On a benchtop centrifuge that runs at 7000 rpm, the rotor must sit centred without play, lock by itself when it is pushed on, and come off by hand without tools. Measured upward from the mouth of the rotor's socket, which is 22.5 mm across and narrows by 15° a side, the socket's roof lies between 4.9 and 7.3 mm and has a keyhole: an 11 mm bore crossed by an 8 × 17 mm slot, chamfered below. The part that does this is fixed to a knurled brass core, whose 7 mm stem reaches from −8.3 to 4.9 mm above a 13 mm collar; it passes 0.3 N m when the motor brakes, keeps 3 mm clear of a fixed 31 mm opening round its foot, meets spills and 70% ethanol, and is needed 10,000 times a year, balanced as made.

Acetal suits tabs that are bent at every rotor change, and moulding it over the core needs no fastener.

Two segments of a 15° cone carry the socket and end 0.6 mm under its roof, so the cone alone sets the rotor's place. A spigot with a 7.8 mm wide key drives the slot, with about 29 N at each of two corners (300 N mm / (2 × 5.1 mm)).

Two opposite tabs, 2 mm thick at the root, carry barbs that overlap the slot's ends by 0.9 mm. They are rooted 13.7 mm below the barbs, so snapping on strains them by 1.5 × 2 × 0.9 / 13.7² = 1.4%. With shorter tabs the strain would climb quickly. The 45° ramps under the barbs stay bent in by 0.25 mm and press the rotor onto the cone. Spin throws the tabs outward, which tightens this, and flat lands stop the rotor from lifting. The tabs stand 9 mm above the roof for two fingers.

Openings in the foot let blades of the mould form the barbs without slides.

The part in build123d (millimetres):

```python
"""Hub. z = 0 lies 2.4 mm (ROTOR_T) above the mouth of the rotor's socket."""

import functools
import math
from build123d import *

ROTOR_T = 2.4
SEAT_R = 10.6
SEAT_CONE = 15
BOSS_H = 4.9
BORE_D = 11
KEY_W = 8
KEY_L = 17
HUB_R, HUB_FOOT, TAB_ROOT, TAB_TOP, TAB_W = 11.4, -10.7, -8.5, 14, 7.6
BARB, BARB_LAND, TAB_PRELOAD = 0.9, 0.35, 0.25
CORE_D = 7
CORE_TOP = 2.5
BARB_Z = BOSS_H + BARB - BARB_LAND - TAB_PRELOAD
CUT, KEEP = Mode.SUBTRACT, Mode.INTERSECT


def tan(degrees):
    return math.tan(math.radians(degrees))


def turned(*points, blend=None):
    """A profile of (r, z) or (r, z, corner radius), revolved about z. With blend, a curve round that corner closes it."""
    with BuildPart() as part:
        with BuildSketch(Plane.XZ) as profile:
            with BuildLine():
                Polyline([p[:2] for p in points], close=not blend)
                if blend:
                    Bezier(points[-1], blend, points[0])
            make_face()
            for r, z, radius in (p for p in points if len(p) == 3):
                fillet(profile.vertices().sort_by_distance((r, z, 0))[0], radius)
        revolve(axis=Axis.Z)
    return part.part


def post(x, y, z0, z1, d, draft=0):
    """A round post or hole, d across at z0, that narrows toward z1."""
    return turned((0, z0), (d / 2, z0), (d / 2 - abs(z1 - z0) * tan(draft), z1), (0, z1)).moved(Pos(x, y))


def slab(x0, x1, y0, y1, z0, z1, draft=0, corner=0):
    """A block that has these sizes at z0 and narrows toward z1."""
    with BuildPart() as part:
        with BuildSketch(Plane.XY.offset(z0)) as plan:
            with Locations(((x0 + x1) / 2, (y0 + y1) / 2)):
                Rectangle(abs(x1 - x0), abs(y1 - y0))
            if corner:
                fillet(plan.vertices(), corner)
        extrude(amount=z1 - z0, taper=draft)
    return part.part


def prism(plane, points, start, end):
    with BuildPart() as part:
        with BuildSketch(plane.offset(start)):
            with BuildLine():
                Polyline(points, close=True)
            make_face()
        extrude(amount=end - start, dir=plane.z_dir)
    return part.part


def cone(z):
    """The radius at z of the seat on which rotor and hub centre."""
    return SEAT_R - z * tan(SEAT_CONE)


TAB_Y = KEY_L / 2 - 0.25  # outer face of a tab, at its root


@functools.cache
def make_hub():
    """The rotor sits on the cone alone, and is driven by the keyed spigot. The ramps under two barbs press it down, the harder the faster it spins;
    their flat lands keep it from lifting off. The tabs are drawn free, TAB_PRELOAD into the rotor."""
    top, tip, stem = BOSS_H - ROTOR_T - 0.6, KEY_L / 2 + BARB, TAB_Y + 0.12
    ramp = tip - BARB_LAND - stem
    with BuildPart() as tab:
        add(prism(Plane.YZ, [(TAB_Y - 2, TAB_ROOT), (TAB_Y, TAB_ROOT), (stem, BARB_Z - ramp), (stem + ramp, BARB_Z), (tip, BARB_Z), (tip, BARB_Z + 0.4),
                             (TAB_Y + 0.1, BARB_Z + 3), (TAB_Y, TAB_TOP - 1.2), (TAB_Y - 0.8, TAB_TOP), (TAB_Y - 1.65, TAB_TOP)], -TAB_W, TAB_W))
        add(slab(-TAB_W / 2, TAB_W / 2, 0, HUB_R, TAB_ROOT, TAB_TOP, 0.5), mode=KEEP)
        chamfer(tab.edges().filter_by(Axis.Y).group_by(Axis.Z)[-1], 0.8)
        mirror(about=Plane.XZ)
    with BuildPart() as hub:
        add(turned((0, HUB_FOOT), (HUB_R, HUB_FOOT), (cone(-ROTOR_T), -ROTOR_T), (cone(top), top, 0.5), (8.7, top), (8.5, TAB_ROOT), (0, TAB_ROOT)))
        add(slab(-TAB_W / 2 - 1.4, TAB_W / 2 + 1.4, -HUB_R - 1, HUB_R + 1, TAB_ROOT, TAB_TOP, -0.5), mode=CUT)
        add([slab(-TAB_W / 2, TAB_W / 2, side * TAB_Y, side * (HUB_R + 1), HUB_FOOT, TAB_ROOT) for side in (-1, 1)], mode=CUT)
        add(turned((0, TAB_ROOT), (BORE_D / 2 - 0.1, TAB_ROOT), (BORE_D / 2 - 0.25, BOSS_H, 0.8), (0, BOSS_H)))
        add(slab(0.1 - KEY_W / 2, KEY_W / 2 - 0.1, -5.1, 5.1, BOSS_H, TAB_ROOT, -0.5))
        add(tab.part)
        add(post(0, 0, HUB_FOOT, CORE_TOP, CORE_D), mode=CUT)
    return hub.part


result = make_hub()
```
